- Job: a hollow copy of one patient's left bronchial tree, through which a soft 2 mm catheter is steered on a bench.
- Airway data, measured from the centre of the mouth: centre lines and bores from a scan. The bore is about 17.5 mm at the mouth and 3 mm at the end of the target branch. There are 19 side branches and stubs, and two closed stumps 3.5 mm across.
- Holder: made afterwards to fit this part. It hangs it mouth up and needs a repeatable seat at the mouth.
- A 6 mm channel enters the mouth and ends 47 mm down.
- The catheter's tip slides past the forks and must not catch.
- The catheter must be visible through the wall, which should yield slightly.
- Mass under 20 g. Between runs it rests on a table.
- Dry, room temperature. 30 a year, each different.

Every piece differs and branches in all directions, so a mould with a removable core is out. It is printed in flexible translucent resin, which shows the catheter and yields to it.

The wall is 1 mm, added outside the scanned bore. That gives an estimated 12.5 g; 2 mm would more than double it and break the 20 g limit. The airways end open, so resin drains from the bores when the part is printed mouth down. The two closed stumps are solid knobs.

Inside, the ridge at each fork is rounded to R 0.5 so that the tip slides past. Outside, the roots are blended with 1 to 3 mm. A true cylinder, 20 mm across and about 6 mm long, surrounds the mouth; the mouth's slanted cut shortens it to about 3.7 mm on one side. Its square shoulder carries the part in the holder and serves as datum, which the tapering airway could not. The underside is cut to one plane, so the part rests on flats, where the wall is thinner.

CAD program (CadQuery, mm):

```python
"""Phantom. The hollow airway tree that the catheter is steered through; every end is open.

It lies as on the table, z = 0, with its mouth toward +Y. The centre of the mouth is at (-8, 68, 9), not at the origin.
An airway's rows are x, y, z and the outside diameter, which is the scanned bore and two walls.
"""

import math
import cadquery as cq

WALL = 1
RIM_R = 0.4
RIDGE_R = 0.5  # the ridge inside each fork, which the tip slides past
SECTION_STEP = 3
RING_PITCH = 5  # cartilage rings of the main bronchus
RING_HEIGHT = 0.12
RING_COUNT = 9
CUFF_D = 20  # a thicker band round the mouth: it sits in the holder's seat, and the phantom hangs on its square shoulder
CUFF_L = 6
KNOB_D = 3.5  # closed stumps of small airways, on the upright branch and on the lateral basal one
KNOBS = [(-27.5, 16.5, 39.5), (27.5, -54.5, 17)]
KNOB_BLEND = 1
MOUTH_AT, MOUTH_SLANT = (-8, 69, 9), 20  # the mouth is cut off on a slant, seen from above
TRUNK = [(-8, 68, 9, 19.5), (-6.5, 57.5, 11, 18), (-4.5, 47.5, 12, 16.5), (-3.5, 36.5, 12.5, 15.5), (-4.5, 26.5, 13.5, 15),  # main bronchus
         (-4.5, 17.5, 15.5, 14.5), (-1, 7, 17.5, 13.5), (2.5, -3, 18.5, 12), (5, -12, 18, 11), (9, -21, 17.5, 9.5),  # lower lobe
         (14.5, -29.5, 16, 8), (22.5, -35.5, 16, 7.5), (30, -40.5, 17.5, 6.5), (39, -45, 17.5, 6), (50, -48, 17.5, 5)]  # posterior basal
BRANCHES = {  # name: (radius of the blend at its root, rows)
    "anterior basal": (3, [(4, -8, 18, 8.5), (6, -20, 16.5, 8.5), (6.5, -30.5, 14.5, 8.5), (5, -39.5, 13.5, 8), (3, -47.5, 14, 6), (2, -54, 14.5, 5)]),
    "anterior basal, upper fork": (1.5, [(6.5, -32, 14.5, 5.5), (3, -39.5, 19, 6.5), (0, -44.5, 23.5, 6)]),
    "anterior basal, lower fork": (2, [(6.5, -32, 14.5, 6), (5.5, -38.5, 9, 6.5), (5, -43.5, 4.5, 6.5), (4.5, -47, 2.5, 6)]),
    "superior": (3, [(-0.5, 5.5, 17.5, 9.5), (7, 3, 22.5, 9), (10.5, 3.5, 29, 7), (12, 6, 36.5, 6), (14, 7, 44, 4.5)]),
    "superior fork": (1, [(10, 3.5, 28, 4.5), (10.5, 7.5, 30.5, 5.5), (11, 12, 33.5, 5)]),
    "superior side branch": (1.5, [(8, 3, 24, 5.5), (13, -3, 27.5, 6), (17, -5.5, 29.5, 5), (20.5, -6, 30.5, 4.5)]),
    "basal stub": (1.5, [(10.5, -23.5, 17, 5.5), (12, -26, 20.5, 5.5), (13, -28, 24, 5)]),
    "lateral basal": (3, [(17, -32, 16, 6.5), (22.5, -41.5, 14.5, 7.5), (24.5, -50.5, 16, 6.5), (28, -61.5, 18.5, 5.5), (32.5, -73, 20.5, 6)]),
    "lateral basal stub": (1.5, [(23.5, -46, 15.5, 4.5), (23.5, -48, 18.5, 5), (23.5, -49, 22, 4.5)]),
    "posterior basal fork": (1.5, [(30, -40.5, 17.5, 4.5), (39, -46.5, 15, 5), (44, -52, 11.5, 4.5)]),
    "posterior basal stub": (1, [(32.5, -42, 17.5, 4.5), (33.5, -43, 20, 5), (34, -44, 23, 4.5)]),
    "upper lobe": (3, [(-4.5, 29.5, 13, 12), (-10.5, 17.5, 14.5, 14.5), (-17, 11.5, 18.5, 13), (-22.5, 12.5, 24, 10), (-25.5, 15, 31, 8.5),
                       (-26.5, 18.5, 38, 6.5), (-27, 20, 42.5, 6), (-27.5, 21, 47, 6.5), (-28.5, 22, 52, 6)]),
    "apical": (3, [(-23.5, 13, 25.5, 6.5), (-31.5, 15.5, 30, 7.5), (-38.5, 18.5, 31, 6.5), (-43.5, 22.5, 31, 6.5), (-47.5, 27, 29.5, 5.5)]),
    "apical stub": (2, [(-33, 16, 30.5, 4.5), (-35.5, 14.5, 33, 5.5), (-37.5, 12.5, 36, 5.5)]),
    "medial apical": (3, [(-24, 13.5, 26, 5.5), (-28, 20.5, 27.5, 6.5), (-33, 28.5, 27, 5), (-37, 37, 25, 5.5)]),
    "anterior": (2, [(-13.5, 13.5, 16, 10), (-19, 5, 16.5, 10), (-24.5, -0.5, 15.5, 9), (-31.5, -4.5, 13.5, 7.5), (-40, -6.5, 9.5, 6.5),
                     (-47.5, -7, 5.5, 6.5), (-54, -7.5, 2.5, 6)]),
    "lingula": (2, [(-21.5, 2.5, 16, 6), (-24.5, -7.5, 11.5, 7.5), (-27, -17, 8, 7), (-29, -21.5, 6.5, 7), (-31.5, -25.5, 6.5, 5.5), (-34.5, -32, 6, 5.5)]),
    "anterior stub": (1.5, [(-27.5, -2.5, 15, 5), (-30.5, -7, 17.5, 5.5), (-32, -11.5, 19.5, 5)]),
    "anterior fork": (1.5, [(-35, -5.5, 12, 4.5), (-41, -10.5, 9, 5), (-45.5, -15, 7, 4.5)]),
}


def sections(rows, step=SECTION_STEP):
    """(plane, diameter) at even steps along an airway."""
    centre = cq.Edge.makeSpline([cq.Vector(*row[:3]) for row in rows])
    run = [0.0]
    for a, b in zip(rows, rows[1:]):
        run.append(run[-1] + math.dist(a[:3], b[:3]))
    size = cq.Edge.makeSpline([cq.Vector(s, row[3], 0) for s, row in zip(run, rows)], parameters=run)
    count, down, found = max(round(centre.Length() / step), 4), cq.Vector(0, 0, -1), []
    for share in (k / count for k in range(count + 1)):
        way = centre.tangentAt(share)
        down = (down - way * down.dot(way)).normalized()
        found.append((cq.Plane(centre.positionAt(share), down, way), size.positionAt(share).y))
    return found


def circle(plane, radius, offset=0):
    """A circle round the plane's normal, moved along it by the offset."""
    return cq.Wire.makeCircle(radius, cq.Vector(0, 0, offset), cq.Vector(0, 0, 1)).moved(cq.Location(plane))


def skin(rows):
    return cq.Solid.makeLoft([circle(plane, d / 2) for plane, d in sections(rows)])


def ringed_skin(rows):
    """The trunk's skin has a section on each cartilage ring and one between them; the rings fade toward the mouth and the fork."""
    circles = []
    for k, (plane, d) in enumerate(sections(rows, RING_PITCH / 2)):
        fade = math.sin(math.pi * min(k / (2 * RING_COUNT), 1)) ** 3
        circles.append(circle(plane, d / 2 + (-1) ** k * RING_HEIGHT * fade))
    return cq.Solid.makeLoft(circles)


def half_space(plane):
    """A block on the plane's upper side, larger than the phantom."""
    return cq.Workplane(plane).rect(400, 400).extrude(400)


def cuff_shoulder():
    (mouth, _), (shoulder, _), *_ = sections(TRUNK, CUFF_L)
    return cq.Plane(shoulder.origin, normal=shoulder.origin - mouth.origin)


def cuff():
    """A true cylinder round the mouth. With its shoulder and the flat on its underside, it is the phantom's datum."""
    return (
        cq.Workplane(cuff_shoulder())
        .circle(CUFF_D / 2)
        .extrude(-2 * CUFF_L)
        .intersect(half_space(sections(TRUNK)[0][0]))
        .faces(">Y")
        .edges()
        .fillet(RIM_R)
    )


def bore(rows):
    """The air's way, which runs out past the open ends."""
    found = sections(rows)
    circles = []
    if rows is TRUNK:
        plane, d = found[0]
        circles.append(circle(plane, d / 2 - WALL, -SECTION_STEP))
    for plane, d in found:
        circles.append(circle(plane, d / 2 - WALL))
    plane, d = found[-1]
    circles.append(circle(plane, d / 2 - WALL, SECTION_STEP / 2))
    return cq.Solid.makeLoft(circles)


def join(parent, branch, blend):
    """The parent and the branch in one, with a blend along the line where they meet."""
    body = parent.fuse(branch).clean()
    seams = cq.Compound.makeCompound(body.Edges()).cut(*parent.Edges(), *branch.Edges())
    return body.fillet(blend, seams.Edges()).clean()


airways = bore(TRUNK)
for _, rows in BRANCHES.values():
    airways = join(airways, bore(rows), RIDGE_R)

phantom = ringed_skin(TRUNK)
for blend, rows in BRANCHES.values():
    phantom = join(phantom, skin(rows), blend)
phantom = cq.Workplane(obj=phantom).faces("%PLANE").edges().fillet(RIM_R).clean().val()
for knob in KNOBS:
    stump = cq.Workplane().sphere(KNOB_D / 2).rotate((0, 0, 0), (0, 0, 1), 90).translate(knob)
    phantom = join(phantom, stump.val(), KNOB_BLEND)

slant = math.radians(MOUTH_SLANT)
result = (
    cq.Workplane(obj=phantom)
    .union(cuff())
    .cut(cq.Workplane(obj=airways))
    .intersect(half_space(cq.Plane(MOUTH_AT, normal=(math.sin(slant), -math.cos(slant), 0))))
    .intersect(half_space("XY"))
)
```
